Inside the forked handle of a strap tensioner, this part drives a 22-tooth ratchet on the down stroke, clicks back over it on the up stroke, and can be lifted out by the user's thumb. Measured from the ratchet's axis (x rearward, z up), its 6 mm pin is at x 16, z 21, the radial tooth face it pushes lies at 12 degrees between radii of 18.3 and 19.5 mm above a 1 mm root radius, and the slot is 11 mm wide and closed by a wall at x 27 above z 15; the handle's top passes about z 40 there. A torsion spring round the pin, 9.1 mm across, 3.4 mm high and of 1.1 mm wire, seats it: one leg, 13.5 mm long, heads down and rearward at -50 degrees and bears under that wall, and the other, 8 mm long, heads up the pawl at 105 degrees. The handle's 46 N m, at the tooth's 18.9 mm, make a push of 2.4 kN, and 4,000 are needed a year.

The push runs almost straight from tooth to pin, so the pawl is a short strut. Its line passes about 1 mm to one side of the pin, on the side that draws the nose deeper into the tooth.

The outline combines nose, hub, thumb tab and stop, which suits an investment casting in 42CrMo4. The foundry tempers it to 30 HRC, and the 6 mm bore is then drilled and reamed.

The width is 10.4 mm. The 0.6 mm left in the slot is less than the spring's wire, so the spring cannot leave its pocket, which is 3.7 mm deep in one face. Beside the pocket 6.7 mm of bore still carry the push: 2,400 / (6 x 6.7) = 60 MPa.

The tab stands some 17 mm above the handle for a gloved thumb. A small spur meets the slot's end wall after 14 degrees, enough to clear the teeth, and protects the spring from being overwound.

The part in FreeCAD (millimetres):

```python
"""Handle pawl. The origin is on the pin's axis, in the face with the pocket: x rearward, y up, z along the pin."""

import FreeCAD as App
import Part
from FreeCAD import Vector
from math import acos, atan2, cos, degrees, radians, sin, tan

THUMB = 14
SLOT_END = 27
RATCHET_R = 19.5
RATCHET_TEETH = 22
TOOTH_APEX, TOOTH_LAND, TOOTH_ROOT = 16.6, 4, 1  # radius where the flanks would meet, land in degrees, root radius
TOOTH = 360 / RATCHET_TEETH
DRIVE_PIN_D = 6
DRIVE_AT, DRIVE_FACE = Vector(16, 21, 0), 12  # pivot, and angle of the tooth that it pushes
LASH = 0.4  # the handle pawl pushes, and drops in so far behind a tooth
DRIVE_NOSE = 3
DRIVE_R = 6.1
DRIVE_W = 10.4
TAIL_R = 1.2
SPUR_Z = 16
TAB_TIP, TAB_R = Vector(21.4, 54.3, 0), 3
POCKET_PLAY, POCKET_DEPTH = 0.3, 3.7  # for the pawl's spring
DRIVE_MOUTH = -37
DRIVE_SPRING = (1.1, 4, 1.2, 2, -50, 13.5, 105, 8)  # its fixed leg reaches under the lip at the end of the handle's slot


def polar(r, angle):
    return Vector(r * cos(radians(angle)), r * sin(radians(angle)), 0)


def bearing(v):
    return degrees(atan2(v.y, v.x))


def rounded(points, radii=()):
    """A polygon with a radius, or 0, at each corner."""
    radii = list(radii) + [0] * (len(points) - len(radii))
    corners = []  # start, middle and end of each corner's arc
    for i, (point, radius) in enumerate(zip(points, radii)):
        if not radius:
            corners.append((point, point, point))
            continue
        back = (points[i - 1] - point).normalize()
        ahead = (points[(i + 1) % len(points)] - point).normalize()
        half = back.getAngle(ahead) / 2
        setback = radius / tan(half)
        middle = point + (back + ahead).normalize() * (radius / sin(half) - radius)
        corners.append((point + back * setback, middle, point + ahead * setback))

    edges = []
    for radius, (start, middle, end), following in zip(radii, corners, corners[1:] + corners[:1]):
        if radius:
            edges.append(Part.Arc(start, middle, end).toShape())
        edges.append(Part.LineSegment(end, following[0]).toShape())
    return Part.Face(Part.Wire(edges))


def belt(a, ra, b, rb):
    """The outline round two circles, given by centre and radius."""
    along = bearing(b - a)
    spread = degrees(acos((ra - rb) / (b - a).Length))
    start, out = a + polar(ra, along - spread), b + polar(rb, along - spread)
    back, end = b + polar(rb, along + spread), a + polar(ra, along + spread)
    edges = [
        Part.LineSegment(start, out),
        Part.Arc(out, b + polar(rb, along), back),
        Part.LineSegment(back, end),
        Part.Arc(end, a - polar(ra, along), start),
    ]
    return Part.Face(Part.Wire([edge.toShape() for edge in edges]))


FLANK = bearing(polar(RATCHET_R, TOOTH - TOOTH_LAND) - polar(TOOTH_APEX, 0))


def nose(face, pivot, beyond):
    """Corners of a pawl's nose in the tooth gap at that angle: inner edge, tip, thrust face."""
    gap = [polar(TOOTH_APEX, face) + polar(6, face + FLANK - 3), polar(TOOTH_APEX, face), polar(RATCHET_R + beyond, face)]
    return [p - pivot for p in gap]


def spring_pocket(spring, mouth):
    """The pocket for a pawl's spring, about the pawl's pivot."""
    wire, coil, *_, moving, reach = spring
    wall = polar(coil + wire / 2, moving - 90)
    end = wall + polar(reach + 2, moving)
    leg = rounded([wall, end, end + polar(3, moving + 90), wall + polar(3, moving + 90)], [0, 1, 1])
    opening = rounded(
        [Vector(0, 0, 0), polar(reach * 2, mouth - 14), polar(reach * 2, mouth + 30), polar(reach, mouth + 80)]
    )
    depth = Vector(0, 0, POCKET_DEPTH)
    pocket = Part.makeCylinder(coil + wire / 2 + POCKET_PLAY, POCKET_DEPTH)
    pocket = pocket.fuse(leg.extrude(depth)).fuse(opening.extrude(depth)).removeSplitter()
    floor_edges = [edge for edge in pocket.Edges if edge.BoundBox.ZMin > POCKET_DEPTH - 0.1]
    return pocket.makeFillet(0.5, floor_edges)


def handle_pawl_casting():
    tab = TAB_TIP - DRIVE_AT
    up = bearing(tab)
    left, right = tab + polar(TAB_R, up + 90) + polar(TAB_R, up), tab + polar(TAB_R, up - 90) + polar(TAB_R, up)
    arm = Vector(SLOT_END - TAIL_R, SPUR_Z, 0) - DRIVE_AT
    spur = polar(arm.Length, bearing(arm) - THUMB)
    outline = [
        *nose(DRIVE_FACE + LASH, DRIVE_AT, DRIVE_NOSE),
        spur + polar(TAIL_R - 0.3, -10),
        polar(DRIVE_R + 0.4, 0),
        Vector(6.5, 11, 0),
        right,
        left,
        Vector(-1.2, 13, 0),
        polar(DRIVE_R, 160),
        polar(DRIVE_R - 0.5, 235),
    ]
    width = Vector(0, 0, DRIVE_W)
    body = rounded(outline, [3, TOOTH_ROOT, 1, 0, 0, 10, TAB_R - 0.2, TAB_R - 0.2, 10]).extrude(width)
    body = body.fuse(belt(Vector(0, 0, 0), DRIVE_R - 1.5, spur, TAIL_R).extrude(width))
    body = body.fuse(Part.makeCylinder(DRIVE_R, DRIVE_W)).removeSplitter()
    return body.cut(spring_pocket(DRIVE_SPRING, DRIVE_MOUTH))


casting = handle_pawl_casting()

result = casting.cut(Part.makeCylinder(DRIVE_PIN_D / 2, DRIVE_W)).removeSplitter()
Part.show(result)
```
